The lid of a trolley's hand-held control box carries every control and closes a 182 × 232 mm box against rain; 60 are needed a year. From its centre, in mm across by along, five notched 22 mm controls sit at −45 by −42, 45 by −42, −25 by 58, 10 by 58 and 56 by 58, a potentiometer with a flatted M8 bush at 2 by −42, and a meter with a 62 × 26 mm body at −14 by 15, held by M3 screws 78 mm apart. A terminal strip hangs inside from two M3 standoffs at ±37 by 96, and M4 screws enter the box's long sides at ±80 mm along, 10 mm below the lid's top.

Everything is read and pressed from above, so the lid is a shallow tray with all controls in its flat face. I use 1.2 mm 5052 aluminium, light in the hand, laser-cut so that every opening comes from one program.

Outside it measures 185 × 235 mm, which leaves 0.3 mm a side over the box. The rim is 18 mm deep: it sheds water past the joint and gives the four 4.5 mm side holes sound metal below them. The corners are relieved for folding. Left open, each relief reaches 3.4 mm in from the outside, past the box's 1.2 mm wall, which ends 2.7 mm in: over the rim's four corners nothing presses the seal, and rain can get in. So the corners are welded shut over the rim's full depth, and dressed flush inside and out before the seal goes in; a bead left inside would foul the box, which has only 0.3 mm there.

The 22.3 mm holes have a notch for each control's lug, and the potentiometer's hole has two flats, so a twisting hand cannot turn either. The meter gets a 62.6 × 26.6 mm opening.

Holes of 4.2 mm take clinch nuts for the meter and clinch standoffs for the strip. The lid then lifts off with all its wiring attached.

The part in OpenSCAD (millimetres):

```openscad
// Button box lid, drawn upside down: its outer face lies on z = 0, the rim rises from it, and y runs opposite to the places along the lid in the brief.

$fn = 96;
EPS = 0.1;

SIDES = [-1, 1];
CLEAR_M4 = 4.5;
CLINCH_M3 = 4.2;  // clinch nut: shank
STANDOFF_M3 = 4.2;  // clinch standoff: outside
SHEET = 1.2;
BEND_R = 1.2;
PENDANT_W = 185;
PENDANT_L = 235;
PENDANT_RIM = 18;
PENDANT_SCREW_Y = 80;
PENDANT_SCREW_DROP = 10;
POWER_AT = [-45, -42];
KNOB_AT = [2, -42];
SELECTOR_AT = [45, -42];
BUTTONS_AT = [[-25, 58], [10, 58]];
STOP_AT = [56, 58];  // the box lies on the trolley's battery and juts out past its end; the stop is over that edge, so a push on it does not tip the box
METER_AT = [-14, 15];
CONTROL_HOLE = 22.3;
CONTROL_NOTCH = [3.2, 12.95];
POT_BUSH = 8;
POT_FLATS = 7.3;
METER_BODY = [62, 26];
METER_SCREWS = 78;
STRIP_Y = 96;
STRIP_SCREWS = 74;

// An upright section with its two lower corners rounded.
module section(width, height, r) {
    hull() {
        for (s = SIDES)
            translate([s * (width / 2 - r), r]) circle(r);
        translate([-width / 2, r]) square([width, height - r]);
    }
}

// A block with its four bottom edges rounded and its upright edges sharp.
module block(length, width, height, r) {
    intersection() {
        rotate([90, 0, 0])
            linear_extrude(width + 2 * EPS, center = true)
                section(length, height, r);
        rotate([90, 0, 90])
            linear_extrude(length + 2 * EPS, center = true)
                section(width, height, r);
    }
}

// A sheet with four sides folded up. Its corners, relieved by 3.4 for folding, are then welded shut and dressed flush.
module tray(length, width, height) {
    difference() {
        block(length, width, height, BEND_R + SHEET);
        translate([0, 0, SHEET])
            block(length - 2 * SHEET, width - 2 * SHEET, height, BEND_R);
    }
}

module control() {
    circle(d = CONTROL_HOLE);
    translate([-CONTROL_NOTCH[0] / 2, 0]) square(CONTROL_NOTCH);
}

module knob() {
    intersection() {
        circle(POT_BUSH / 2 + 0.15);
        square([POT_FLATS + 0.2, 2 * POT_BUSH], center = true);
    }
}

module meter() {
    square([METER_BODY[0] + 0.6, METER_BODY[1] + 0.6], center = true);
    for (s = SIDES)
        translate([s * METER_SCREWS / 2, 0]) circle(d = CLINCH_M3);
}

// All openings in the face, as seen from outside.
module face_openings() {
    for (at = [POWER_AT, BUTTONS_AT[0], BUTTONS_AT[1], SELECTOR_AT, STOP_AT])
        translate(at) control();
    translate(KNOB_AT) knob();
    translate(METER_AT) meter();
    for (s = SIDES)
        translate([s * STRIP_SCREWS / 2, STRIP_Y]) circle(d = STANDOFF_M3);
}

difference() {
    tray(PENDANT_W, PENDANT_L, PENDANT_RIM);
    rotate([180, 0, 0])
        linear_extrude(4 * SHEET, center = true)
            face_openings();
    for (sx = SIDES, sy = SIDES)
        translate([sx * PENDANT_W / 2, sy * PENDANT_SCREW_Y, PENDANT_SCREW_DROP])
            rotate([0, 90, 0])
                cylinder(h = 4 * SHEET, d = CLEAR_M4, center = true);
}
```
